The battery of this forklift comes out sideways, behind a removable outer panel on the driver's side. The panel also takes the knocks of rental use.

Sizes are behind the body's front edge and above the floor:
- fixings: M6 threads at 7.5, 392.5 and 730 behind the edge, at heights 430 and 1,190, all in one upright plane
- below it, the skirt's top at 330, whose outer face is 3 mm outside that plane; the panel should be flush with it
- a curved sheet cap is welded inside its top edge, along a line through (0, 1,335), (65, 1,380), (470, 1,388) and (780, 1,312)
- rear end at 780
- one person must lift it: the panel without its cap 22 kg at most
- 120 a year, painted white

The flush face leaves 3 mm for the sheet. That thickness also suits the weight: the outline covers about 0.81 m², so 3 mm of steel weighs 19 kg, while 4 mm would weigh 25 kg and break the limit.

I keep the panel flat and cut it from DC01 sheet. The cap welded along its top edge stiffens it there, so the panel itself needs no folds and no tool.

Six 6.6 mm holes match the M6 threads with some play for the welded body. The lower edge is at 332, which leaves 2 mm over the skirt so the paint doesn't rub. The two middle corners of the top line are rounded at 43 mm, to follow the cap's outer bend.

The part in build123d (millimetres):

```python
"""Side cover. x is forward, with the body's front edge at x = -985; z = 0 is the floor, and y = 0 the middle of the sheet."""

from build123d import *

FREE = {4: 4.5, 6: 6.6, 8: 9, 10: 11, 12: 13.5, 16: 17.5, 20: 22}  # ISO 273 clearance holes
THROUGH = 3000  # longer than any piece
BODY_FRONT_X = -985
SKIRT_TOP = 330
WALL_T = 15
SHEET_T = 3
BULKHEAD_X = -1385
COVER_LINE = [(BODY_FRONT_X, 1335), (-1050, 1380), (-1455, 1388), (-1765, 1312)]
COVER_REAR_X = COVER_LINE[-1][0]
COVER_SCREW_Z = (430, 1190)
COVER_SCREW_X = (BODY_FRONT_X - WALL_T / 2, BULKHEAD_X + WALL_T / 2, -1715)


def sketch(plane, *corners):
    """A polygon on that plane; a corner (u, v, r) is rounded."""
    if sum(a[0] * b[1] - b[0] * a[1] for a, b in zip(corners, corners[1:] + corners[:1])) < 0:
        corners = corners[::-1]
    face = Face(Wire.make_polygon([c[:2] for c in corners]))
    for u, v, radius in (c for c in corners if len(c) == 3):
        face = face.fillet_2d(radius, [face.vertices().sort_by_distance((u, v))[0]])
    return plane * face


def side(*corners):
    return sketch(Plane.XZ, *corners)


def disc(places, d, start, end, mode=Mode.ADD):
    """A cylinder from start to end along z of each place."""
    with Locations(*[at * Pos(0, 0, (start + end) / 2) for at in places]):
        Cylinder(d / 2, end - start, mode=mode)


def holes(plane, points, d):
    disc([plane.location * Pos(*p) for p in points], d, -THROUGH, THROUGH, Mode.SUBTRACT)


with BuildPart() as cover:
    first, *middle, last = COVER_LINE
    extrude(side((BODY_FRONT_X, SKIRT_TOP + 2), first, *[(*p, 40 + SHEET_T) for p in middle], last, (COVER_REAR_X, SKIRT_TOP + 2)), SHEET_T / 2, both=True)
    holes(Plane.XZ, [(x, z) for x in COVER_SCREW_X for z in COVER_SCREW_Z], FREE[6])

result = cover.part
```
